At each end of a long sheet cover over a machine's table drive, something must hold the cover's end wall to the steel deck. The wall is 1.9 mm thick and 216.4 mm wide, and stands 0.5 mm clear of the deck. It is fixed by two M4 x 8 screws, 100 mm either side of its middle and 12 mm above the deck. Behind the wall's inner face only 8.1 mm of deck is left before a slot begins. Someone leaning on the cover may put 1,000 N on its middle, so 500 N on each end. The deck is welded and painted before the cover goes on, and the cover comes off for service. 240 a year.

Since the cover doesn't touch the deck, the two screws carry each end, 250 N apiece. On an M4 thread's 8.8 mm² that is 28 MPa.

I use one bar, 216 x 24 x 6.35 mm, laser-cut from S235 plate and welded on edge to the deck. One bar holds both threads at their true distance, where two small lugs would each have to be placed. It fits just inside the wall's width.

The thickness of 6.35 mm fits the 8.1 mm strip with 1.7 mm to spare. An M4 x 8 screw enters it by 8 - 1.9 = 6.1 mm, so it has a full thread without standing out into the slot. The holes lie at half height, so the bar can be welded either way up. It is drilled and tapped, then welded at its ends and in short, small runs on the slot's side only, since a bead on the other side would hold the wall off. Its threads are plugged while it is coated with the cabinet.

The part in CadQuery (millimetres):

```python
"""Cover lug."""

import cadquery as cq

SIDES = (-1, 1)
LUG = 6.35
DECK = 690
Y_COVER_SCREW = (100, 702)

x, z = Y_COVER_SCREW
result = (
    cq.Workplane("XZ")
    .center(0, z - DECK)
    .rect(2 * (x + 8), 2 * (z - DECK))
    .pushPoints([(s * x, 0) for s in SIDES])
    .circle(4 / 2)
    .extrude(-LUG)
)
```
